Please design the disc that closes a 100 mm vacuum valve. Depths count from the flat of the shaft that carries it.

A clamp plate lies between shaft and disc, 2 thick in the middle. It centres on the disc with a 95.25 bore from 2 to 2.6 deep, and forms the upper flank of the seal ring's groove. A 1.5 hole through the plate, 47.3 from the disc's centre, square to the screw line and on the side away from it, lets air out of the groove and the joint. The ring is 92 x 3 rubber, centred 6 deep, where the body's conical seat measures 100. The cone narrows by 0.41 in diameter for each 1 of depth and ends at 99. Nothing may stand deeper than 11, the body's lower face.

Five vented M4 screws, 20 apart on a line 1.5 beside the disc's centre, come through shaft and plate and reach 7.5 deep. The disc bears one atmosphere, 800 N, from either side, in vacuum at 1e-5 Pa, and must not leak through itself. It is baked at 120 °C. We need 300 a year.

Pressure hardly loads this disc. Half of it bends about the screw line with 400 N × 21 mm, which gives about 9 MPa. The screws set the thickness: 8.7 mm lets the M4 threads end blind, with 1 mm of steel under the core holes, so no screw hole can leak. This holds only for flat bottoms: the point of a common 118° drill is itself 1 mm long and would come through. So the drill's tip stops 7.7 below the disc's top face, and a 3.3 end mill squares the hole to that depth.

It is turned from 304. The groove's floor is 95.2, which stretches the ring by 3.5% and also centres the plate. The lower flank is a plain shoulder at 7.4 deep. As the plate brings the other flank, no undercut is needed. The lip is 98.6 across and clears the cone by 0.3; its corner is rounded to 0.2 to spare the ring. Below it the back tapers to 96.5. A channel 0.3 deep across the top face, square to the screw line, vents the joint under the plate through the plate's hole.

The part in build123d (millimetres):

```python
"""Disc."""

from build123d import *

PITCH = {2: 0.4, 2.5: 0.45, 3: 0.5, 4: 0.7, 5: 0.8, 6: 1, 8: 1.25}
DISC_RING = 92, 3, 95.2, 4.8  # soft, to seat lightly
OFFSET = 1.5  # shaft beside the bore's centre, so that the disc lifts as it turns
DISC_D, DISC_SCREWS, DISC_PITCH = 98.4, 5, 20
DISC_T = 10.7
DISC_LEDGE = 7.4
DISC_BACK_D = 96.5
DISC_TAP = 6.6
CLAMP_T = 2
LOWER_LIP_D = 98.6
LIP_L = 0.5
LIP_R = 0.2
CHANNEL_W, CHANNEL_DEEP = 3.2, 0.3  # vents the joint under the plate
DOWN = (Align.CENTER, Align.CENTER, Align.MAX)
SCREW_ROW = [(i - (DISC_SCREWS - 1) / 2) * DISC_PITCH for i in range(DISC_SCREWS)]
DISC_HOLES = [(OFFSET, y) for y in SCREW_ROW]


def drilled(d, depth):
    """Depth of the core hole under a thread."""
    return depth + 1.6 * PITCH[d]


def tapped_hole(d, depth):
    CounterBoreHole((d - PITCH[d]) / 2, d / 2, depth, drilled(d, depth))


floor, lip = DISC_RING[2] / 2, LOWER_LIP_D / 2
with BuildPart() as disc:
    with BuildSketch(Plane.XZ) as section:
        Polygon((0, -CLAMP_T), (0, -DISC_T), (DISC_BACK_D / 2, -DISC_T), (lip, -DISC_LEDGE - LIP_L), (lip, -DISC_LEDGE), (floor, -DISC_LEDGE),
                (floor, -CLAMP_T), align=None)
        fillet([row.sort_by(Axis.X)[-1] for row in section.vertices().group_by(Axis.Y)[-2:]], LIP_R)
    revolve(axis=Axis.Z)
    with Locations((0, 0, -CLAMP_T)):
        Box(2 * DISC_D, CHANNEL_W, CHANNEL_DEEP, align=DOWN, mode=Mode.SUBTRACT)
        with Locations(*DISC_HOLES):
            tapped_hole(4, DISC_TAP)  # blind, so the disc stays tight

result = disc.part
```
